A vacuum gripper lifts panels with foam-faced bars. This part is the body of a bar: vacuum chamber, ejector housing and mounting rail.

- The pad below is 130 × 448 mm. Closing parts take 11 mm of that length at each end.
- The pad has 4 × 16 suction cells at 26 mm pitch, centred. A sheet glued to the sole closes everything else.
- An ejector cartridge, 22 mm across and 110 mm long, slides in from one end, 28 mm above the sole. Its rim is 24 mm across and 2 mm thick, and tapers to the body over another 0.55 mm behind that. It sucks through windows 45 and 70 mm from that end. A 22 mm silencer enters from the other end.
- Above, M8 slot nuts hold the bar in two rows 90 mm apart.
- Each end part needs four M5 threads, 58 mm either side of centre, 7.5 and 41.5 mm above the sole.
- Vacuum: up to 0.75 bar.
- 600 a year; mass counts against payload.

Chamber, cartridge bore, slots and screw holes all run lengthwise, so one die can form them. The bar is a 6063-T6 extrusion, 130 × 50 mm, sawn to 426 mm.

The chamber spreads under the bores and up both sides. Its sole is 4 mm thick and spans 105 mm. Taken as a strip that merely rests on its edges, it sees about 39 MPa at 0.75 bar, or 56 MPa between the cell holes, which the alloy bears easily. Two T-slots 90 mm apart lie in the top, and the 4.2 mm screw channels only need tapping. Two more 22 mm bores flank the ejector's.

Little machining remains. Sixty-four 8 mm holes open the cells. Two 10 mm holes, drilled up through the sole at 45 and 70 mm, join the chamber to the ejector; the glued sheet closes their mouths. A seat 24 mm across and 2 mm deep takes the cartridge's rim; its floor is coned like a drill's point, to 2.6 mm deep at the bore, to suit the rim's taper.

The part in build123d (millimetres):

```python
"""Long bar."""

import math
from collections import namedtuple
from build123d import *

PITCH = {3: 0.5, 4: 0.7, 5: 0.8, 6: 1, 8: 1.25, 10: 1.5, 12: 1.75, 16: 2, 20: 2.5}


def far(x, y, z):
    """A face that looks toward -Y."""
    return Pos(x, y, z) * Rot(90, 0, 0)


def under(x, y, z):
    """A face that looks down."""
    return Pos(x, y, z) * Rot(180, 0, 0)


def pair(span):
    return -span / 2, span / 2


def corners(points, least=0.0):
    """Anticlockwise: each corner, the ways in and out, its turn, and its radius as far as the sides have room for it."""
    if sum(a[0] * b[1] - a[1] * b[0] for a, b in zip(points, points[1:] + points[:1])) < 0:
        points = points[::-1]
    spots, n = [Vector(p[0], p[1]) for p in points], len(points)
    sides = [spots[k] - spots[k - 1] for k in range(n)]
    turns = [math.atan2(a.cross(b).Z, a.dot(b)) for a, b in zip(sides, sides[1:] + sides[:1])]
    radii = [max(p[2] if len(p) > 2 else 0, least * (turn > 0)) for p, turn in zip(points, turns)]
    needs = [radius * abs(math.tan(turn / 2)) for radius, turn in zip(radii, turns)]
    room = [0.98 * sides[k].length / (needs[k] + needs[k - 1] or 1e-9) for k in range(n)]
    return [(spots[k], sides[k].normalized(), sides[(k + 1) % n].normalized(), turns[k], radii[k] * min(1, room[k], room[(k + 1) % n])) for k in range(n)]


def outline(points, inset=0.0, least=0.0):
    """A face through corners (x, y) or (x, y, radius), set in all round by inset."""
    bends = []
    for spot, way_in, way_out, turn, radius in corners(points, least):
        left_in, left_out = Vector(-way_in.Y, way_in.X), Vector(-way_out.Y, way_out.X)
        middle, radius = (left_in + left_out).normalized(), math.copysign(radius, turn)
        centre = spot + middle * ((radius or inset) / math.cos(turn / 2))
        bends.append([centre - way * (radius - inset) for way in (left_in, middle, left_out)] if radius else [centre])
    edges = []
    for bend, following in zip(bends, bends[1:] + bends[:1]):
        edges += [Edge.make_three_point_arc(*bend)] if len(bend) == 3 else []
        edges.append(Edge.make_line(bend[-1], following[0]))
    return Face(Wire(edges))


def oblong(x0, x1, y0, y1, radius=0):
    return [(x0, y0, radius), (x1, y0, radius), (x1, y1, radius), (x0, y1, radius)]


def turned(profile, at=Location()):
    """A profile (radius, z), revolved about Z."""
    with BuildPart() as solid:
        revolve(Plane.XZ * outline(profile), Axis.Z)
    return at * solid.part


def prism(points, z0, z1, at=Location()):
    with BuildPart() as solid:
        extrude(Pos(0, 0, z0) * outline(points), z1 - z0, dir=(0, 0, 1))
    return at * solid.part


Cut = namedtuple("Cut", "kind places d depth pitch through cored", defaults=(0, False, 0))
LEAD_IN = 0.8


def drilled(places, d, depth, through=True):
    return Cut("drill", places, d, depth, through=through)


def tapped(places, d, depth, through=False, pitch=0):
    return Cut("tap", places, d, depth, pitch or PITCH[d], through)


def pilot_drill(cut):
    """Diameter and depth of the hole that is drilled first."""
    if cut.kind == "tap":
        return round(cut.d - cut.pitch, 1), cut.depth + 2 * cut.pitch
    return (round(cut.d - (0.1 if cut.d < 13 else 0.5), 1), cut.depth + 1) if cut.kind == "ream" else (cut.d, cut.depth)


def cutter(cut):
    """The metal that a cut takes away, at one place."""
    if cut.kind == "flat":
        return prism(oblong(*pair(cut.d[0]), *pair(cut.d[1])), 0, cut.depth + 1)
    r, floor = cut.d / 2, -cut.depth - 0.5 * cut.through
    if cut.kind == "face":
        return turned([(0, 0), (r, 0), (r, cut.depth + 1), (0, cut.depth + 1)])
    mouth = [(r, -LEAD_IN), (r + LEAD_IN, 0), (0, 0)] if cut.kind == "seat" else [(r, 0.5), (0, 0.5)]
    if cut.through or cut.kind in ("seat", "pocket"):
        return turned([(0, floor), (r, floor), *mouth])
    d, depth = pilot_drill(cut)
    wall = [(d / 2, -depth), (d / 2, floor), (r, floor)] if cut.kind == "tap" else [(r, -depth)]
    return turned([(0, -depth - 0.3 * d), *wall, *mouth])


def machine(cuts):
    """Takes the cuts out of the part that is being built."""
    add([at * tool for cut in cuts.values() for tool in [cutter(cut)] for at in cut.places], mode=Mode.SUBTRACT)


def mirrored(half):
    """The corners of an outline that is symmetric about Y."""
    return half + [(-x, y, radius) for x, y, radius in half[::-1]]


Blank = namedtuple("Blank", "rim thickness holes windows", defaults=((), ()))  # rim: corners, or a diameter; holes: (x, y, diameter)


def flat_piece(blank, cuts=None):
    with BuildPart() as piece:
        with BuildSketch():
            if isinstance(blank.rim, list):
                add(outline(blank.rim))
            else:
                Circle(blank.rim / 2)
            for window in blank.windows:
                add(outline(window), mode=Mode.SUBTRACT)
            for diameter in sorted({hole[2] for hole in blank.holes}):
                with Locations(*[(x, y) for x, y, d in blank.holes if d == diameter]):
                    Circle(diameter / 2, mode=Mode.SUBTRACT)
        extrude(amount=blank.thickness)
        if cuts:
            machine(cuts)
    return piece.part


LONG_BAR = 426
EJECTOR_Z = 28
EJECTOR_D = 22
BAR_SOLE = 4
BAR_HALF_RIM = [(65, 0, 1), (65, 17, 0.5), (60, 17, 0.5), (60, 24, 0.5), (65, 24, 0.5), (65, 46, 1), (61, 50, 1), (49.1, 50, 0.5), (49.1, 47, 0.5), (52.5, 47, 0.5), (52.5, 39, 0.5),
                (37.5, 39, 0.5), (37.5, 47, 0.5), (40.9, 47, 0.5), (40.9, 50, 0.5)]
BAR_HALF_ROOM = [(40, 14, 5), (40, 35.5, 1), (61.5, 35.5, 1), (61.5, 27.5, 1), (56.5, 27.5, 1), (56.5, 13, 1), (52.5, 13, 2), (52.5, BAR_SOLE, 1)]
BAR_RIM, BAR_ROOM = mirrored(BAR_HALF_RIM), mirrored(BAR_HALF_ROOM)
BAR_LOFT, BAR_TUBES = oblong(-33, 33, 42, 46.5, 1), (0, -26, 26)
BAR_PORTS = [(x, z) for x in pair(116) for z in (7.5, 41.5)]
CELL_PITCH = 26


def cells(length):
    count = int(length // CELL_PITCH)
    return [(CELL_PITCH * (i - 1.5), CELL_PITCH * (k - (count - 1) / 2)) for k in range(count) for i in range(4)[::(-1) ** k]]


def bar_cuts(length):
    ends = [end * Pos(x, z) for end in bar_ends(length) for x, z in BAR_PORTS]
    return {"cells": drilled([under(x, y, 0) for x, y in cells(length)], 8, BAR_SOLE), "suction ports": drilled([under(0, length / 2 - y, 0) for y in (45, 70)], 10, EJECTOR_Z - 6),
            "end threads": tapped(ends, 5, 16), "ejector seat": drilled([bar_ends(length)[0] * Pos(0, EJECTOR_Z)], EJECTOR_D + 2, 2, through=False)}


def bar_ends(length):
    """The air's end, then the exhaust's."""
    return [Rot(0, 0, angle) * far(0, -length / 2, 0) for angle in (180, 0)]


def extruded_bar(length):
    return far(0, length / 2, 0) * flat_piece(Blank(BAR_RIM, length, [(x, EJECTOR_Z, EJECTOR_D) for x in BAR_TUBES] + [(*port, 4.2) for port in BAR_PORTS], [BAR_ROOM, BAR_LOFT]))


length = LONG_BAR

with BuildPart() as bar:
    add(extruded_bar(length))
    machine(bar_cuts(length))

result = bar.part
```
